Heights are above the bench.

- Holds, shows and pours 50 mL of laboratory media, with 10 mL free above; marked at 20, 30 and 40 mL.
- Racks and clamps take a body 46 ± 0.5 mm across.
- Screw cap: GL32 thread, 31.7 × 4 mm, one start, right hand, from 72 to 82 mm. The cap's foot comes down to 67 mm. Its flat seat, 22 mm mean diameter and 0.8 mm wide, presses on the rim at 87 mm with up to 370 N. Its flexible plug, 17.3 mm across, reaches down to 84.1 mm and seals 0.3 mm tight.
- Snap-on plastic pouring ring: 23.4 mm inside where it lies on the rim; barb 24.8 mm across at 84 mm; foot opening 24.9 mm. It can stretch 4%.
- At most 105 g with cap and ring, which weigh about 10 g; must not tip on a 10° slope.
- Repeated steam at 121 °C; use from −40 to 140 °C.
- 100,000 a year.

Repeated steam calls for low expansion, so the glass is borosilicate 3.3, blown in a split mould. A plunger forms the bore, where the plug needs a true size.

- **Body.** A 3 mm wall leaves 40 mm inside. 50 mL stand at 46.4 mm, just below the 45° shoulder, and the brim holds 66 mL. The glass weighs about 95 g; cap and ring bring it to about 105 g, so no weight is left for a thicker wall.
- **Mouth.** The bore is 17 mm, for 0.3 mm of squeeze. A 45° cone opens it to 20.6 mm and leads the plug in. The flat rim outside it carries the seat.
- **Lip.** It widens from 24.6 mm to a rounded crest of 25.75 mm, which stretches the ring's barb by 3.9%. Below, a 22° undercut draws the ring down.
- **Neck.** A 29.5 mm bead gives the take-out tongs a hold and stays below the cap.
- **Base.** Bumps on a 37 mm circle surround a push-up; on 10° the bottle cannot tip.
- **Scale.** Enamel lines leave the wall without notches.

The model, in CadQuery:

```python
"""Bottle."""

import cadquery as cq
from math import pi, radians, tan

thread_d, pitch, turns = 32, 4, 2.5
thread_top = 82
thread_foot = thread_top - turns * pitch
body_d, wall = 46, 3
heel_d, heel_z, heel_r, heel_blend = 44, 8, 4.5, 25
push_up, push_up_d, push_up_flat_d, push_up_r = 1.5, 33, 23, 8
floor_z, floor_r = 5.5, 7.5
bumps, bump_circle_d, bump_r, bump_h = 40, 37, 1, 0.25
shoulder_z, shoulder_angle, shoulder_r = 49.5, 45, 6
neck_d, neck_r = 26.8, 5
bead_d, bead_z, bead_h, bead_r, bead_foot_h = 29.5, 65, 1.5, 0.8, 2.6
rim_z, bore_d, mouth_d, mouth_r = 87, 17, 20.6, 0.5  # the mouth is a 45 degree cone
lip_d, lip_top_d, lip_h, lip_r, crest_r = 26, 24.6, 2.2, 0.6, 2  # a cone that leads the ring on to its crest
groove_d, groove_r, undercut = 24.4, 0.8, 22  # the ring's barb bears on the undercut below the crest
crest_z = rim_z - lip_h
marks_ml = (20, 30, 40)
mark_from, mark_angle, mark_w, enamel = 3, 19, 0.5, 0.1
inner_draft = 2
seat_d = 22


def level(ml):
    """Height of the surface of so many mL: a cylinder, less the glass in the floor's rounded corner."""
    r = body_d / 2 - wall
    corner = 2 * pi * floor_r**2 * ((1 - pi / 4) * r - (5 / 6 - pi / 4) * floor_r)
    return floor_z + (1000 * ml + corner) / (pi * r**2)


def shoulder_at(d):
    """Height at which the shoulder has narrowed to the diameter d."""
    return shoulder_z + (body_d - d) / 2 * tan(radians(shoulder_angle))


def lean(rise, angle=inner_draft):
    """What a drafted wall loses over its rise."""
    return rise * tan(radians(angle))


def half_section(corners):
    """A sketch in the XZ plane through corners (r, z), rounded where they are (r, z, radius)."""
    points = [c[:2] for c in corners]
    section = cq.Sketch().polygon(points + points[:1])
    for r, z, radius in (c for c in corners if len(c) == 3):
        section = section.vertices(cq.selectors.NearestToPointSelector((r, z, 0))).fillet(radius).reset()
    return cq.Workplane("XZ").placeSketch(section)


bottle_outside = [
    (0, push_up), (push_up_flat_d / 2, push_up, push_up_r), (push_up_d / 2, bump_h, push_up_r),  # base
    (heel_d / 2, bump_h, heel_r), (body_d / 2, heel_z, heel_blend),  # heel
    (body_d / 2, shoulder_z, shoulder_r), (neck_d / 2, shoulder_at(neck_d), neck_r),  # shoulder
    (neck_d / 2, bead_z - bead_foot_h / 2, bead_r), (bead_d / 2, bead_z - bead_h / 2, bead_r),  # bead
    (bead_d / 2, bead_z + bead_h / 2, bead_r), (neck_d / 2, bead_z + bead_foot_h / 2, bead_r),
    (neck_d / 2, thread_foot - pitch, wall), (thread_d / 2, thread_foot), (thread_d / 2, thread_top),  # GL32 neck
    (groove_d / 2, crest_z - lean((lip_d - groove_d) / 2, 90 - undercut), groove_r),  # groove of the ring
    (lip_d / 2, crest_z, crest_r), (lip_top_d / 2, rim_z, lip_r), (seat_d / 2, rim_z)]  # lip
shoulder_drop = lean(wall, shoulder_angle / 2)
bottle_inside = [
    (0, floor_z), (body_d / 2 - wall, floor_z, floor_r),
    (body_d / 2 - wall, shoulder_z - shoulder_drop, shoulder_r - wall),
    (bore_d / 2, shoulder_at(bore_d + 2 * wall) - shoulder_drop, neck_r + wall),
    (bore_d / 2, rim_z - (mouth_d - bore_d) / 2, mouth_r), (mouth_d / 2, rim_z, mouth_r)]

scale_plane = cq.Plane.XZ().rotated((0, mark_from - 90, 0))
low, high = level(marks_ml[0]), level(marks_ml[-1])
bottle = half_section(bottle_outside + bottle_inside[::-1]).revolve(360, (0, 0), (0, 1))
# bumps of the standing ring
bottle = bottle.union(
    cq.Workplane(origin=(0, 0, bump_r))
    .polarArray(bump_circle_d / 2, 0, 360, bumps)
    .sphere(bump_r, direct=(0, 1, 0))
)
# a line at each volume
bottle = bottle.union(
    cq.Workplane(scale_plane)
    .pushPoints([(body_d / 2, level(ml)) for ml in marks_ml])
    .rect(2 * enamel, mark_w)
    .revolve(mark_angle, (0, 0), (0, 1))
)
# the upright that joins them
bottle = bottle.union(
    cq.Workplane(scale_plane)
    .center(body_d / 2, (low + high) / 2)
    .rect(2 * enamel, high - low)
    .revolve(360 * mark_w / (pi * body_d), (-body_d / 2, 0), (-body_d / 2, 1))
)

result = bottle
```
